This ring does two jobs on the robot's 35 mm turn shaft. First, it holds the inner rings of two matched 7007 bearings 109 mm apart, and may touch nothing beyond 43 mm diameter on them. An aluminium spacer of the same length sits between the outer rings; any difference upsets the preload between 18 and 26 °C. Allow 6 kN of clamping force.

Second, it is the target of the home switch: inductive, M5, range 1 mm on any metal. The switch's face is at radius 21.5, 56 above the lower ring. Its signal must change at the column's zero position and then hold for half a turn.

The ring mustn't slip round the shaft, which turns at 360 degrees/s. The shaft has a keyway 3 wide and 8 long at height 36, in line with the switch at zero and reached through a 4.5 hole from outside. We build twenty a year.

One piece can be both spacer and home flag, because the switch senses any metal. The ring is turned from 6061 tube, 42 outside and 35.1 inside, and lapped to length together with the outer spacer. As both are aluminium, they grow alike and the preload stays.

The flag is a milled relief, 1.5 deep and 8 high. It takes the switch's gap from 0.5 to 2, well past its range of 1. A 25 mm cutter leaves sloping run-outs, so its path stops 79 degrees either side of the middle. The gap then passes 1 mm at two places half a turn apart, and one of them is zero.

An M4 thread at height 36 takes a cone-pointed set screw, which seats on both edges of the shaft's keyway and so leaves no play.

Even if the relief ran right round, 227 mm² would remain: 6 kN gives 26 MPa.

The model, in FreeCAD:

```python
"""Turn inner spacer. Clamped between the inner rings, and lapped to length together with the outer spacer.
Its relief is the home flag: one edge marks zero, and the switch tells on which side of it the column stands."""

import math

import FreeCAD as App
import Part
from FreeCAD import Vector

BEARINGS = {"608": (8, 22, 7), "688": (8, 16, 5), "6001": (12, 28, 8), "7007": (35, 62, 14), "71802": (15, 24, 5), "71804": (20, 32, 7)}
ABUTMENTS = {"608": (12, 19), "6001": (16, 24), "7007": (42, 56)}  # shoulders that touch only the inner, and only the outer ring

DECK_Z = 780
HEAD_T = 12
HEAD_Z = DECK_Z - HEAD_T
LIFT_UP = 250
BUFFER_H = 8
CARRIAGE_TOP = HEAD_Z - BUFFER_H - LIFT_UP
HOUSING_H = 140
HOUSING_Z = CARRIAGE_TOP - HOUSING_H
HOME_Z = HOUSING_Z + HOUSING_H / 2
FLAG_DEPTH, FLAG_H, FLAG_CUTTER, FLAG_AT, FLAG_HALF = 1.5, 8, 25, 180, 79  # with its run-outs the home flag covers half a turn
FLAG_SCREW_Z = HOME_Z - 20
FLAG_SCREW = (4, 6)
TURN_BEARING_TOP = CARRIAGE_TOP - 3


def polar(r, angle, z=0):
    return Vector(r * math.cos(math.radians(angle)), r * math.sin(math.radians(angle)), z)


def arc_slot(r, middle, half, w, a, b):
    """About an upright axis; half is the angle from its middle to the centre of each round end."""
    start, end = middle - half, middle + half
    inner, outer = r - w / 2, r + w / 2
    edges = [
        Part.Arc(polar(outer, start, a), polar(outer, middle, a), polar(outer, end, a)).toShape(),
        Part.Arc(polar(outer, end, a), polar(r, end, a) + polar(w / 2, end + 90), polar(inner, end, a)).toShape(),
        Part.Arc(polar(inner, end, a), polar(inner, middle, a), polar(inner, start, a)).toShape(),
        Part.Arc(polar(inner, start, a), polar(r, start, a) + polar(w / 2, start - 90), polar(outer, start, a)).toShape(),
    ]
    return Part.Face(Part.Wire(edges)).extrude(Vector(0, 0, b - a))


TURN_SPACER_Z = HOUSING_Z + BEARINGS["7007"][2]

bore, _, width = BEARINGS["7007"]
d, h = ABUTMENTS["7007"][0], TURN_BEARING_TOP - width - TURN_SPACER_Z
flag_z = HOME_Z - TURN_SPACER_Z

piece = Part.makeCylinder(d / 2, h)
piece = piece.cut(Part.makeCylinder((bore + 0.1) / 2, h))
piece = piece.cut(arc_slot((d + FLAG_CUTTER) / 2 - FLAG_DEPTH, FLAG_AT, FLAG_HALF, FLAG_CUTTER, flag_z - FLAG_H / 2, flag_z + FLAG_H / 2))
piece = piece.cut(Part.makeCylinder(FLAG_SCREW[0] / 2, d, Vector(0, 0, FLAG_SCREW_Z - TURN_SPACER_Z), Vector(0, 1, 0)))

result = piece
Part.show(result)
```
